This floor plate carries every unit of a 7 kg bench spectrophotometer and closes its 420 x 362 mm case from below. Measured from the case's left front corner and the floor's top, M4 screws hold feet (17/403,50/343), monochromator (63.5,68; 63.5,160; 192.5,135), changer (256/320,47/157), lamp holder (151.5,272/292), lamp cover (73/187,282), lens holder (95/165,232), earth leads (370,330) and case sides (y 42/331, 7 up); M3 screws hold power supply (292.5/347.5,252) and voltage selector (224/252,293), and 10 mm chamber spigots enter at (268,102) and (357.5,102). Upright at y 357, 38 up, stand a 60 mm fan (x 115), serial socket (200), switch (275) and mains inlet (322); case ribs rest 14 up at the sides and 97 up behind, a 52 mm scoop about x 288 reaches y 13, and 3,000 are made yearly.

One sheet can be floor, rear panel and earth path at once, so I use 2 mm galvanised steel, turret punched with standard tools and bent up on three sides. The side flanges rise 14 mm and the rear one 97 mm, where the case's ribs rest.

Two millimetres give an M4 screw fewer than three threads, so 18 clinch nuts take the screws that need a thread in the sheet. The four in the side flanges, and the serial socket's two screw holes, lie too near a bend or an edge to punch, and are drilled after bending.

One chamber spigot enters a 10.1 mm hole, the other a slot of that width and 2 mm longer. The pair fixes the chamber's line but forgives an error in pitch.

Pads embossed 5 mm high lift supply and selector off the floor, and their hollows take the screw heads. Slots 4 mm wide let air in below and out at the fan.

CAD program (build123d, mm):

```python
"""Base. x and y start at the case's left front corner, z at the bench, 14 below the floor's top."""

from math import cos, radians, sin, tan
from build123d import *

def slope(angle):
    return tan(radians(angle))


def polar(radius, angle, z=0):
    return Vector(radius * cos(radians(angle)), radius * sin(radians(angle)), z)


def aim(at, way, x_dir=None):
    """A place whose z points along way."""
    return Plane(origin=at, x_dir=x_dir, z_dir=way).location


CUT = Mode.SUBTRACT
RIGHT, BACK, UP = Vector(1, 0, 0), Vector(0, 1, 0), Vector(0, 0, 1)
M3_CLEAR = 3.4
M3_LOOSE = 4
M4_CLOSE = 4.3
M4_CLEAR = 4.5
M4_LOOSE = 5
THICK = 2
WIDTH = 420
WALL = 3
DRAFT = 0.75
WELL_X = 298.5
ROD_X = 288
NOTCH_W = 46
NOTCH_DEPTH = 10
SIDE_SCREW_Y, SIDE_SCREW_Z = (42, 331), 21
SKIN = 2.5
BEAM_Y, BEAM_Z, LAMP_X = 102, 65, 115
FOCAL = 100
GRATING_GAP = 70
HALF_ANGLE = 15
CROSS = Vector(LAMP_X, BEAM_Y)
SPAN = polar(GRATING_GAP, 2 * HALF_ANGLE)
MIRROR_BACK = SPAN.X - SPAN.Y
SLIT_OUT = FOCAL * cos(radians(HALF_ANGLE)) - MIRROR_BACK  # a tilted mirror focuses short
CONDENSER_Y = 246
LAMP_Y = 282
LAMP_REACH = 13.5
SOCKET_T = 8
HOOD_X = 130
HOOD_W = 96
HOOD_L = 70
BOX_IN = 45
BOX_Z = 45
BOX_DRAFT = 1.5
BOX_SIDE = BOX_IN + SLIT_OUT + 2 * (BEAM_Z - BOX_Z) * slope(BOX_DRAFT)
BOX_AT = CROSS + Vector(1, 1) * (SLIT_OUT - BOX_IN) / 2
EARS = [BOX_AT + Vector(s * (BOX_SIDE / 2 + 6), y) for s, y in ((-1, -47), (-1, 45), (1, 20))]
BASE_Z, FOOT_H = 14, 12
CHAMBER_W = 131
WALL_X = CHAMBER_W / 2 + (BEAM_Z - BASE_Z) * slope(DRAFT)
FRAME_SCREWS = [(x, y) for x in (-32, 32) for y in (-55, 55)]
VANE_X = WELL_X + WALL_X - SKIN - 4.7
DRAIN = Vector(ROD_X - 20, BEAM_Y)
CUP = Vector(VANE_X, BEAM_Y)
SPIGOT_D = 10
BASE_IN, PLATE_Y, PLATE_Z, FLANGE_Z = 3.5, 357.3, 111, 28
FEET = [(x, y) for x in (17, WIDTH - 17) for y in (50, 343)]
FAN, SERIAL, SWITCH, INLET = (aim((x, PLATE_Y, 52), BACK, RIGHT) for x in (LAMP_X, 200, 275, 322))
FAN_SCREWS = [(x, y) for x in (-25, 25) for y in (-25, 25)]
SERIAL_CUT, SERIAL_SCREWS, SWITCH_CUT, INLET_CUT, INLET_SCREWS = (19.8, 11.2), 25, (19.2, 13), (27.5, 31.5), 36
PAD_SIZE, PAD_H = (44, 20), 5  # embossed pads keep the mains parts off the floor
SUPPLY = Vector(320, 252, BASE_Z + PAD_H)
SUPPLY_SCREWS = 55
SELECTOR, SELECTOR_CUT, SELECTOR_SCREWS = Vector(238, 293, BASE_Z + PAD_H), (14, 8), 28
PADS = [(SELECTOR, 0), *[(SUPPLY + p, 90) for p in (RIGHT * -SUPPLY_SCREWS / 2, RIGHT * SUPPLY_SCREWS / 2)]]
EARTH = Vector(370, 330, BASE_Z)
VENT, VENT_PITCH, FLOOR_VENTS = (40, 4), 8, [(LAMP_X - 5, LAMP_Y, 6), (225, 245, 8)]
LAMP_FOOT = Vector(LAMP_X + LAMP_REACH + SOCKET_T, LAMP_Y, BASE_Z)
HOOD = Vector(HOOD_X, CONDENSER_Y + 1 + HOOD_L / 2, BASE_Z)
CONDENSER = Vector(LAMP_X, CONDENSER_Y, BASE_Z)
LAMP_SCREWS = [Vector(15, y) for y in (-10, 10)]
HOOD_SCREWS = [Vector(s * (HOOD_W / 2 + 9), 0) for s in (-1, 1)]
CONDENSER_SCREWS = [Vector(x, -14) for x in (-20, 50)]


def pair(gap):
    return [(-gap / 2, 0), (gap / 2, 0)]


def block(x, y, length, width, z0, z1, draft=0.0, radius=0.0):
    """A block of this size at z0 that narrows by draft toward z1."""
    if draft < 0:
        more = abs(z1 - z0) * slope(-draft)
        return block(x, y, length + 2 * more, width + 2 * more, z1, z0, -draft, radius and radius + more)
    with BuildPart() as part:
        with BuildSketch(Plane((x, y, z0), RIGHT, UP * (z1 - z0))):
            if radius:
                RectangleRounded(length, width, radius)
            else:
                Rectangle(length, width)
        extrude(amount=abs(z1 - z0), taper=draft)
    return part.part


def peg(d, z0, z1, draft=0.0):
    """A round peg on the z axis, d across at z0, that narrows by draft toward z1."""
    return turned((0, z0), (d / 2, z0), (d / 2 - abs(z1 - z0) * slope(draft), z1), (0, z1))


def outline(*corners):
    """A face through corners (u, v) or (u, v, radius)."""
    with BuildSketch() as sketch:
        with BuildLine():
            Polyline([c[:2] for c in corners], close=True)
        make_face()
        for u, v, radius in (c for c in corners if len(c) == 3):
            fillet(sketch.vertices().sort_by_distance((u, v, 0))[0], radius)
    return sketch.sketch


def turned(*corners):
    """A solid of revolution through corners (r, z)."""
    with BuildPart() as part:
        with BuildSketch(Plane.XZ):
            add(outline(*corners))
        revolve(axis=Axis.Z)
    return part.part


def prism(plane, width, *corners):
    """An outline on a plane, drawn out evenly to both sides."""
    with BuildPart() as part:
        with BuildSketch(plane):
            add(outline(*corners))
        extrude(amount=width / 2, both=True)
    return part.part


def angle(plane, width, u, v, foot, leg, t=THICK):
    """A strip bent once: its outer corner at (u, v), foot along u and leg along v, both signed."""
    a, b = t * foot / abs(foot), t * leg / abs(leg)
    return prism(plane, width, (u, v, 2 * t), (u + foot, v), (u + foot, v + b), (u + a, v + b, t), (u + a, v + leg), (u, v + leg))


def spots(place, points, z=0):
    return [place * Pos(Vector(p) + UP * z) for p in points]


FLOOR = Pos(0, 0, BASE_Z)
FLIP, CLINCH_D = Rot(180, 0, 0), 5.4
TOP_SCREWS = [*spots(Pos(ROD_X, BEAM_Y, BASE_Z), FRAME_SCREWS), *spots(Pos(LAMP_FOOT), LAMP_SCREWS), *spots(Pos(HOOD), HOOD_SCREWS), *spots(Pos(CONDENSER), CONDENSER_SCREWS)]
UNDER_SCREWS = [*spots(Pos(SUPPLY), pair(SUPPLY_SCREWS)), *spots(Pos(SELECTOR), pair(SELECTOR_SCREWS))]
FLOOR_NUTS = spots(FLOOR, FEET) + [p * Pos(0, 0, -THICK) * FLIP for p in TOP_SCREWS]
SIDE_NUTS = [aim((x + s * (BASE_IN + THICK), y, SIDE_SCREW_Z), s * RIGHT) for x, s in ((0, 1), (WIDTH, -1)) for y in SIDE_SCREW_Y]
BASE_HOLES = {M3_CLEAR: [*spots(FAN, FAN_SCREWS), *spots(INLET, pair(INLET_SCREWS))], M4_CLOSE: [FLOOR * Pos(EARS[2])], M4_CLEAR: [Pos(EARTH)],
              M4_LOOSE: [FLOOR * Pos(EARS[0])], CLINCH_D: FLOOR_NUTS, SPIGOT_D + 0.1: [FLOOR * Pos(DRAIN)]}
BASE_SLOTS = [(EARS[1], M4_CLOSE), (CUP, SPIGOT_D + 0.1)]  # a close hole and a slot each set monochromator and chamber on one beam
BASE_DRILLED = {CLINCH_D: SIDE_NUTS, 3.2: spots(SERIAL * FLIP, pair(SERIAL_SCREWS), THICK)}  # too near a bend or an edge to be punched
BASE_FRONT, CORNER = NOTCH_DEPTH + WALL + 1, 10
finished = True

half = WIDTH / 2 - BASE_IN
front, back = 5, PLATE_Y - CORNER
with BuildPart() as part:
    for x, s in ((BASE_IN, 1), (WIDTH - BASE_IN, -1)):
        add(angle(Plane.XZ.offset(-(front + back) / 2), back - front, x, FOOT_H, s * half, FLANGE_Z - FOOT_H))
    add(angle(Plane.YZ.offset(WIDTH / 2), 2 * (half - CORNER), PLATE_Y, FOOT_H, -2 * CORNER, PLATE_Z - FOOT_H))
    if finished:
        with Locations([Pos(p) * Rot(0, 0, turn) for p, turn in PADS]):
            add(block(0, 0, *PAD_SIZE, 0, -PAD_H, -45, 4))
            add(block(0, 0, *PAD_SIZE, -THICK, -THICK - PAD_H, -45, 4), mode=CUT)
    add(block(SELECTOR.X, SELECTOR.Y, *SELECTOR_CUT, FOOT_H, SELECTOR.Z), mode=CUT)
    with Locations(UNDER_SCREWS):
        add(peg(M3_LOOSE, 0, -PAD_H - THICK), mode=CUT)
    with BuildSketch(Plane(FLOOR)):
        with Locations((ROD_X, 0)):
            Rectangle(NOTCH_W + 8, 2 * BASE_FRONT)
        for centre, d in BASE_SLOTS:
            with Locations(centre):
                SlotOverall(d + 2, d)
        for x, y, count in FLOOR_VENTS:
            with Locations((x, y)), GridLocations(VENT_PITCH, 0, count, 1):
                SlotOverall(*VENT, rotation=90)
    with BuildSketch(Plane(FAN)), GridLocations(VENT_PITCH, 0, 6, 1):
        SlotOverall(*VENT, rotation=90)
    for place, size in ((SERIAL, SERIAL_CUT), (SWITCH, SWITCH_CUT), (INLET, INLET_CUT)):
        with BuildSketch(Plane(place)):
            Rectangle(*size)
    extrude(amount=-THICK, mode=CUT)
    for d, places in [*BASE_HOLES.items(), *(BASE_DRILLED.items() if finished else ())]:
        with Locations(places):
            Cylinder(d / 2, 3 * THICK, mode=CUT)

result = part.part
```
